Fixed body of an air slide: it houses two 12 mm pistons and carries the moving table's guide rail. x from the middle, y from the front face, z from the table's outer face.
- Machine face z 32: M5 threads at x 0, y 15 and 55, also passing M4 bolts; 4 mm pins at x 20, same y.
- Pistons at x ±10, z 23; seals 12.2 mm free, running y 27 to 50.
- Covers, 12.24 mm spigots and 12.9 mm flanges, at y 4–17.6 and 62.2–67; circlips hold 265 N each.
- Rail 16.8 wide on z 13.5; M4 screws y 6, 31; 3 mm dowels y 23, 38.
- Table, 50 wide, reaches z 12; the two outer guide rails it carries reach z 13, within x ±18.2.
- M5 ports, +x side, y 20.5 and 60; proof 12 bar.
- Round 4 mm switches, -x side, z 19.75 and 26.25.
- Adjuster M4 threads: +x side y 7, z 19/27; rear x 0/20.5, z 18/28.
- 5,000 yearly.

Switch grooves, rail channel and outline all run the full length, so at 5,000 a year I extrude the section in 6063-T6, saw it to 70 mm and machine the rest. Anodising gives the bores a wearing surface.

Each port feeds both pistons through one 2.5 mm drilling that crosses the near bore and the web and ends in the far bore. No plug is needed. The 12 mm piston run lies between y 22 and 58.5; outside it the bores open to 12.3 mm. A 12.2 mm seal pushed in from the rear therefore passes the drilling there unsqueezed, then meets a 30 degree lead-in.

Where the mounting threads and rail screws pass, the web between the bores is at least 7 mm thick. Circlip grooves start 2 mm inside each end face. The sides stop at z 12.5, half a millimetre clear of the table. Two blind reamed holes take the dowels that set the rail parallel to the bores.

The part in CadQuery (millimetres):

```python
"""Body 12."""

import math
import cadquery as cq

bore = 12
rod_pitch = 20
axis_z = 23
height = 32
# Body
body_w = 49
body_l = 70
body_z = 12.5  # lower edge of its sides
seat_z = 13.5  # floor of the shallow channel that carries the centre rail
seat_w = 37
base_step = (5.75, 15)  # relief over each bore, from x to x
switch_z = (19.75, 26.25)
switch_inset = 2.4  # side face to the middle of a switch groove
switch_flare = 0.5
mouth_d = 13  # seat of cover flange and circlip
clip_at = 2  # end face to the circlip groove
cover_bore = 12.3  # each end of a bore is opened out past its port, so that no seal is squeezed over a drilling
cover_bore_l = (22, 11.5)  # from the front face, from the rear face
mount_y = (15, 55)
mount_m = 5
mount_depth = 10  # tapped from the base, the core runs through
pin_x = 20
pin_y = (15, 55)  # a hole and a slot
pin_d = 4
pin_depth = 3.5
port_y = (20.5, 60)
port_depth = 6
passage_y = (20.5, 60)  # from each port through the near bore into the far one
passage_d = 2.5
adjuster_seat = (2, 13.3)  # from y to y, for the bracket of a stroke adjuster
side_seat_depth = 1
adjuster_m = 4
adjuster_y = 7
adjuster_z = (19, 27)
adjuster_depth = 5.4
rear_x = (0, 20.5)  # tapped holes for the rear adjuster's bracket
rear_z = (18, 28)
rear_depth = 6
# Guide
centre_screw_m = 4
centre_screw_y = (6, 31)
centre_counterbore = 7.5
dowel = (3, 8)
dowel_y = (23, 38)
# Cylinder
clip_t, clip_groove = 1, 13.6  # DIN 472: thickness, groove
front_flange = 2.5
back_flange = 1.4
retainer_t = 1

THREADS = {4: (0.7, 3.3), 5: (0.8, 4.2)}  # ISO metric: pitch, tap drill
CLEARANCE = {4: 4.5}
DRILL_POINT = 140
MOUTH = 0.2  # chamfer of holes and turned edges
LEAD_IN = 0.3  # chamfer where a part is pushed in
SEAL_LEAD = 30  # degrees, where a seal enters a bore
HEAD_SUNK = 0.2  # cap screws lie this far under their faces
REAM_STOCK, REAM_RUN_OUT = 0.2, 0.5
PROFILE_R = 0.4  # corners of the extrusions
RELIEF = 0.3  # depth of the lengthwise steps in base and table top
SWITCH_D, SWITCH_PLAY, SWITCH_NECK = 4, 0.25, 3.1  # C-slot for a round 4 mm cylinder switch
PORT_M = 5  # M5 x 0.8 pneumatic port to ISO 16030, with 4.5 or more of full thread
SLOT_EXTRA = 1  # a pin slot is this much longer than wide
CLIP_PLAY = 0.1
SIDES = (-1, 1)  # switch side, port side
UP = (0, 0, 1)
DOWN = (0, 0, -1)
REAR = (0, 1, 0)
PORT_SIDE = (1, 0, 0)

bore_x = [side * rod_pitch / 2 for side in SIDES]
cover_at = clip_at + clip_t
front_mouth = cover_at + retainer_t + front_flange + CLIP_PLAY
rear_mouth = cover_at + back_flange + CLIP_PLAY
ring_lead = min(0.6 * (mouth_d - cover_bore) / 2, LEAD_IN)
passage_end = bore_x[0] + bore / 2 - passage_d / 2
dowel_depth = dowel[1] / 2 + MOUTH


def on(normal, points, tool):
    """The tool at places on the face that looks along normal."""
    places = [cq.Plane(origin=point, normal=normal).location for point in points]
    return cq.Workplane(obj=cq.Compound.makeCompound([tool.val().moved(place) for place in places]))


def point_length(d):
    return d / 2 / math.tan(math.radians(DRILL_POINT / 2))


def core_depth(m, depth):
    """How deep a blind thread's core is drilled."""
    return round(depth + 1.5 * THREADS[m][0] + 0.05, 2)


def stepped_hole(*steps, point=False, mouth=MOUTH):
    """A hole with a chamfered mouth, by its steps (diameter, depth); it ends flat or in the drill's point."""
    first, last = steps[0], steps[-1]
    outline, top = [(0, 0)] + ([(first[0] / 2 + mouth, 0)] if mouth else []), mouth
    for d, depth in steps:
        outline += [(d / 2, -top), (d / 2, -depth)]
        top = depth
    outline.append((0, -top - point * point_length(last[0])))
    return cq.Workplane("XZ").polyline(outline).close().revolve(360, (0, 0, 0), (0, 1, 0))


def tapped_hole(m, depth):
    return stepped_hole((m, depth), (THREADS[m][1], core_depth(m, depth)))


def reamed_hole(d, depth):
    return stepped_hole((d, depth), (d - REAM_STOCK, depth + REAM_RUN_OUT), point=True, mouth=LEAD_IN)


def bore_end(mouth, opened):
    """Outline of one end of a bore, as radius and depth."""
    mouth_r, cover_r, bore_r = mouth_d / 2, cover_bore / 2, bore / 2
    clip_end = clip_at + clip_t + CLIP_PLAY
    slope = math.tan(math.radians(SEAL_LEAD))
    return [
        (mouth_r + MOUTH, 0),
        (mouth_r, MOUTH),
        (mouth_r, clip_at),
        (clip_groove / 2, clip_at),
        (clip_groove / 2, clip_end),
        (mouth_r, clip_end),
        (mouth_r, mouth),
        (cover_r + ring_lead, mouth),
        (cover_r, mouth + ring_lead / slope),
        (cover_r, opened),
        (bore_r, opened + (cover_r - bore_r) / slope),
    ]


side_x = body_w / 2
seat_x = side_x - side_seat_depth
through = height - seat_z

# The finished section without its bores
body = (
    cq.Workplane("XY", origin=(0, 0, body_z))
    .box(body_w, body_l, height - body_z, centered=(True, False, False))
    .edges("|Y")
    .fillet(PROFILE_R)
)
body = body.cut(cq.Workplane("XY").box(seat_w, body_l, seat_z, centered=(True, False, False)))
inner, outer = base_step
relief = (
    cq.Workplane("XZ")
    .polyline([(inner, height), (outer, height), (outer - RELIEF, height - RELIEF), (inner + RELIEF, height - RELIEF)])
    .close()
    .extrude(-body_l)
)
body = body.cut(relief).cut(relief.mirror("YZ"))
switches = cq.Workplane("XZ").pushPoints([(-side_x, z) for z in switch_z])
switch_middles = cq.Workplane("XZ").pushPoints([(-side_x + switch_inset, z) for z in switch_z])
body = (
    body.cut(switch_middles.circle((SWITCH_D + SWITCH_PLAY) / 2).extrude(-body_l))
    .cut(switches.rect(2 * switch_inset, SWITCH_NECK).extrude(-body_l))
    .cut(switches.polygon(4, SWITCH_NECK + 2 * switch_flare).extrude(-body_l))
)

# Bores, each end with a circlip groove, a cover seat and a cover bore, and a lead-in at each step
front = bore_end(front_mouth, cover_bore_l[0])
rear = [(r, body_l - y) for r, y in reversed(bore_end(rear_mouth, cover_bore_l[1]))]
bore_tool = (
    cq.Workplane("XY")
    .polyline([(0, 0)] + front + rear + [(0, body_l)])
    .close()
    .revolve(360, (0, 0, 0), (0, 1, 0))
)
for x in bore_x:
    body = body.cut(bore_tool.translate((x, 0, axis_z)))

# Base: mounting threads, rail screws, pin hole and slot
mount_hole = stepped_hole((mount_m, mount_depth), (THREADS[mount_m][1], through))
body = body.cut(on(UP, [(0, y, height) for y in mount_y], mount_hole))
screw_hole = stepped_hole(
    (centre_counterbore, centre_screw_m + HEAD_SUNK), (CLEARANCE[centre_screw_m], through), mouth=0
)
body = body.cut(on(UP, [(0, y, height) for y in centre_screw_y], screw_hole))
body = body.cut(on(UP, [(pin_x, pin_y[0], height)], reamed_hole(pin_d, pin_depth)))
body = body.cut(
    cq.Workplane("XY", origin=(pin_x, pin_y[1], height)).slot2D(pin_d + SLOT_EXTRA, pin_d, 90).extrude(-pin_depth)
)

# Dowels of the centre rail
body = body.cut(on(DOWN, [(0, y, seat_z) for y in dowel_y], reamed_hole(dowel[0], dowel_depth)))

# Ports, and the drillings that feed both bores
body = body.cut(on(PORT_SIDE, [(side_x, y, axis_z) for y in port_y], tapped_hole(PORT_M, port_depth)))
passage = stepped_hole((passage_d, side_x - passage_end), point=True, mouth=0)
body = body.cut(on(PORT_SIDE, [(side_x, y, axis_z) for y in passage_y], passage))

# Seat and threads for the front adjuster's bracket
body = body.cut(
    cq.Workplane("XY", origin=(seat_x, adjuster_seat[0], 0)).box(
        side_seat_depth, adjuster_seat[1] - adjuster_seat[0], height, centered=False
    )
)
body = body.cut(
    on(PORT_SIDE, [(seat_x, adjuster_y, z) for z in adjuster_z], tapped_hole(adjuster_m, adjuster_depth))
)

# Threads for the rear adjuster's bracket
body = body.cut(on(REAR, [(x, body_l, z) for x in rear_x for z in rear_z], tapped_hole(adjuster_m, rear_depth)))

result = body
```
